A small air pressure regulator has to stand on the top plate of a crate gripper, with its knob towards the operator. This part holds it. Datum: the plate's top face and the regulator's shoulder; distances run forward from the shoulder.

- Regulator: M30 x 1.5 neck with a ring nut, 39 mm across and 7 long. The body lies behind the shoulder, turned 32 degrees, and reaches 26 mm below its axis; it must not touch the plate.
- Knob: 29 mm across, from 28 to 58 mm forward.
- Plate: M5 threads, 25 mm forward and 15 mm to each side of the regulator's axis.
- A hand may lean on the knob's end with 50 N.
- The place is wet, and ten are needed a year.

This is a simple angle: a foot on the plate and a wall that the neck passes through. It is cut by laser from 2 mm DC01 sheet, folded once and powder coated against the wet.

The hole for the neck is 30.3 mm and lies 28 mm up, so the turned body clears the plate by 2 mm. The ring nut clamps the regulator against the wall, and 6.5 mm stays free between nut and foot.

A hand leaning on the knob bends the wall with 50 x 58 = 2.9 N m. At 45 mm wide and 2 mm thick the wall sees 2,900 / 30 = 97 MPa, which DC01 takes without a permanent bend.

The foot points forward, under the knob, because the body fills the space behind. It is 33 mm long, so the screws' 5.5 mm holes, 25 mm forward, have 8 - 2.75 = 5.25 mm of metal in front of them. The wall's top is a half circle round the neck, with no corners to catch a sleeve.

The model, in CadQuery:

```python
"""Regulator bracket."""

import cadquery as cq

SIDES = (-1, 1)
CLEAR = {4: 4.5, 5: 5.5, 6: 6.6, 8: 9, 10: 11}  # clearance holes, ISO 273
CUT_PLAY = 0.3  # of a spigot or tenon in a laser-cut hole
PLATE_TOP = 415
REG_Z = 443
REG_NECK = 30
REG_BRACKET_W, REG_BRACKET_FOOT, REG_BRACKET_T, REG_SCREW_X, REG_SCREW_Y = 45, 33, 2, 15, -25

REG_SCREWS = [(s * REG_SCREW_X, REG_SCREW_Y) for s in SIDES]

t, axis = REG_BRACKET_T, REG_Z - PLATE_TOP

# foot and rear wall, folded with inside radius t
bracket = (
    cq.Workplane("YZ")
    .moveTo(-REG_BRACKET_FOOT, 0)
    .lineTo(-2 * t, 0)
    .tangentArcPoint((2 * t, 2 * t))
    .lineTo(0, axis)
    .lineTo(-t, axis)
    .lineTo(-t, 2 * t)
    .tangentArcPoint((-t, -t))
    .lineTo(-REG_BRACKET_FOOT, t)
    .close()
    .extrude(REG_BRACKET_W / 2, both=True)
)

# round top of the wall
top = (
    cq.Workplane("XZ", origin=(0, 0, axis))
    .moveTo(-REG_BRACKET_W / 2, 0)
    .threePointArc((0, REG_BRACKET_W / 2), (REG_BRACKET_W / 2, 0))
    .close()
    .extrude(t)
)

bracket = (
    bracket.union(top)
    .copyWorkplane(cq.Workplane("XZ", origin=(0, -t, axis)))
    .hole(REG_NECK + CUT_PLAY, t)  # M30 x 1.5 neck
    .copyWorkplane(cq.Workplane("XY", origin=(0, 0, t)))
    .pushPoints(REG_SCREWS)
    .hole(CLEAR[5], t)
)

result = bracket
```
